An encoder's code disc turns on a small spindle of its own, driven by the motor shaft through a sliding coupling. Lengths are from the encoder's mounting face, positive toward the code disc.

- Two ball bearings, 8 x 16 x 5 mm, stand at 3 to 8 mm and 9.5 to 14.5 mm. A steel spacer, 10 mm across and 1.5 mm long, fills the gap between their inner rings. The spindle enters from the motor side.
- The housing leaves a 20 mm recess up to 2 mm, then a 14 mm opening up to 3 mm.
- The coupling's PEEK disc, 18 mm across, ends at -0.1 mm. Its slot is 5.00 mm wide and 2.7 mm deep. The drive must have no backlash from 20 to 80 °C.
- The code disc's hub starts at 14.5 mm, with a bore 2.8 mm deep for the spindle. One central M3 screw pulls it against the bearings.
- Speed to 3,000 rpm; 12,000 a year.

Backlash decides the drive end. PEEK grows more than steel: over 60 K the slot opens by about 5 x 0.000038 x 60 = 0.011 mm against the tongue. The tongue is therefore 5.02 mm wide, held to ±0.008, so at least 0.012 mm of grip is there at the start. It is milled, then ground on its flanks. At 2.6 mm high it stays off the slot's floor.

The tongue stands on a head 17 mm across and 1.5 mm thick, which turns freely in the recess. A 10 mm collar passes the opening and presses only on the first bearing's inner ring.

The journal is 7.99 mm, a light sliding fit. It ends at 17 mm, 0.3 mm short of the hub's floor, so the screw clamps the bearings and not the spindle's end. The M3 thread is 7.5 mm deep. Free-cutting 303 stainless turns well and does not rust.

CAD program (build123d, mm):

```python
"""Encoder spindle."""

import math
from build123d import *

DOG_D = 17
DOG_W = 5
DOG_H = 2.8
DOG_FIT = 0.02
DOG_FLANK = (DOG_W + DOG_FIT) / 2
SLIDER = (18, 6.6, 2.7)
SLIDER_PLAY = 0.1
SPINDLE_BEARING = (8, 16, 5)
SPINDLE_BEARING_Z = 3
SPINDLE_HEAD = 1.5
SPINDLE_COLLAR = 10
SPINDLE_L = 17
SPINDLE_THREAD = 7.5
M3 = 3
PITCH = {3: 0.5, 4: 0.7, 5: 0.8, 6: 1, 8: 1.25, 10: 1.5}
POINT = math.tan(math.radians(20))  # a 140 degree drill's point, by its radius


def section(points):
    """Half a section through the Z axis, from (radius, z) corners."""
    with BuildSketch(Plane.XZ) as half:
        with BuildLine():
            Polyline(*points, close=True)
        make_face()
    return half.sketch


def patch(x0, x1, y0, y1, z=0):
    with BuildSketch(Plane.XY.offset(z)) as sketch:
        with Locations(((x0 + x1) / 2, (y0 + y1) / 2)):
            Rectangle(abs(x1 - x0), abs(y1 - y0))
    return sketch.sketch


def tap_drill(m):
    return round(m - PITCH[m] + 0.01, 1)


def drilled_depth(m, thread):
    return thread + 1.6 * PITCH[m]


def tapped(m, thread, through=False):
    """A tapped hole down from z = 0 with its countersink, and if blind with the tap drill's run-out."""
    r, core, sink, deep = m / 2, tap_drill(m) / 2, 0.3 * PITCH[m] + 0.1, drilled_depth(m, thread)
    end = [(0, -thread)] if through else [(core, -thread), (core, -deep), (0, -deep - core * POINT)]
    with BuildPart() as hole:
        revolve(section([(0, 0), (r + sink, 0), (r, -sink), (r, -thread), *end]), Axis.Z)
    return hole.part


SPINDLE_R = SPINDLE_BEARING[0] / 2 - 0.005
SPINDLE_OUTSIDE = [(SPINDLE_R - 0.3, SPINDLE_L), (SPINDLE_R, SPINDLE_L - 0.5), (SPINDLE_R, SPINDLE_BEARING_Z), (SPINDLE_COLLAR / 2, SPINDLE_BEARING_Z), (SPINDLE_COLLAR / 2, SPINDLE_HEAD),
                   (DOG_D / 2, SPINDLE_HEAD), (DOG_D / 2, SLIDER_PLAY - SLIDER[2])]

with BuildPart() as spindle:
    revolve(section([(0, SPINDLE_L), *SPINDLE_OUTSIDE, (0, SPINDLE_OUTSIDE[-1][1])]), Axis.Z)
    for s in (1, -1):
        extrude(patch(s * DOG_FLANK, s * DOG_D, -DOG_D, DOG_D), amount=-DOG_H, mode=Mode.SUBTRACT)
    with Locations((0, 0, SPINDLE_L)):
        add(tapped(M3, SPINDLE_THREAD), mode=Mode.SUBTRACT)

result = spindle.part
```
